Under a robot arm's turning column, a loop of cables rolls round the fixed base. Two guards close this space; design the right-hand one, which covers half the circle. Heights are from the base's underside, radii from the turning axis.

- It sits on a tapered collar of the base: radius 435 at height 92, 427 at height 124.
- The collar has three M6 threads for it at height 108, square to the taper, at 30°, 90° and 150° from the parting plane.
- A plate of radius 450 turns above, its underside at 310. It must not rub.
- Inside, a fixed fence reaches radius 355 and height 304.
- A cable bundle enters at the rear, on the parting plane at height 160, through a slit grommet for a 50 hole.
- It must come off sideways with the arm in place.
- It keeps out fingers and most of the foam dust, and bears no load. 50 a year.

The collar tapers by 8 in 32, about 14°. If the guard carries on at that angle it lies flat on the collar and needs no flange. It runs from an inside radius of 434.5 at the foot to 382 at height 304. That stays 27 outside the fence and leaves 5.5 under the turning plate. It doesn't rub, and it keeps out fingers: behind a slot of 4 to 6 mm, ISO 13857 asks for 10 mm to anything that moves, and the cables roll about 40 behind this one. A top at height 300 would leave a slot of 9.5, for which the standard asks for 80. The slot runs on over the left-hand guard, so I ask its designer for the same top, at height 304.

I take 2 mm DC01 sheet, laser-cut as a flat sector and rolled to a half cone. The curve makes it stiff enough for a guard, and no forming tool is needed. Paint protects it.

Three 6.6 holes match the collar's threads, so three screws free it and it pulls away sideways. Its edges stop 1 mm short of the parting plane, which leaves a 2 mm seam for rolling errors. The cable hole is centred on that plane, so this guard has half of it as a notch. The cables can then stay where they are when the guard comes off.

The part in CadQuery (millimetres):

```python
"""Right cone."""

import math
import cadquery as cq

CLEAR = {6: 6.6}


def polar(r, degrees):
    return r * math.cos(math.radians(degrees)), r * math.sin(math.radians(degrees))


CONE_FOOT, CONE_TOP, CONE_SHEET, CONE_SEAM = (434.5, 94.5), (382, 304), 2, 2  # inside; the top leaves a slot of 5.5 under the turning plate, too narrow for fingers
CONE_LEAN = math.degrees(math.atan((CONE_FOOT[0] - CONE_TOP[0]) / (CONE_TOP[1] - CONE_FOOT[1])))
CONE_SCREWS = range(210, 360, 60)
CABLE_INLET = 160

out, up = polar(CONE_SHEET, CONE_LEAN)


def drilled(z, angle, d, depth):
    """A drill square to the cone, its depth measured from the outside."""
    r = CONE_FOOT[0] - (z - CONE_FOOT[1]) * math.tan(math.radians(CONE_LEAN))
    plane = cq.Plane(origin=(r + out, 0, z + up), xDir=(0, 1, 0), normal=(out, 0, up))
    return (
        cq.Workplane(plane)
        .workplane(offset=1)
        .circle(d / 2)
        .extrude(-(depth + 1))
        .rotate((0, 0, 0), (0, 0, 1), angle)
    )


cone = (
    cq.Workplane("XZ")
    .polyline([CONE_TOP, CONE_FOOT, *((r + out, z + up) for r, z in (CONE_FOOT, CONE_TOP))])
    .close()
    .revolve(360, (0, 0, 0), (0, 1, 0))
)

for angle in CONE_SCREWS:
    cone = cone.cut(drilled(108, angle, CLEAR[6], CONE_SHEET + 1))
cone = cone.cut(drilled(CABLE_INLET, 180, 50, 20))

# the other half, with its share of the seam
other_half = (
    cq.Workplane("XY")
    .box(1000, 500, 400, centered=(True, False, False))
    .translate((0, -CONE_SEAM / 2, 0))
)
cone = cone.cut(other_half)

result = cone
```
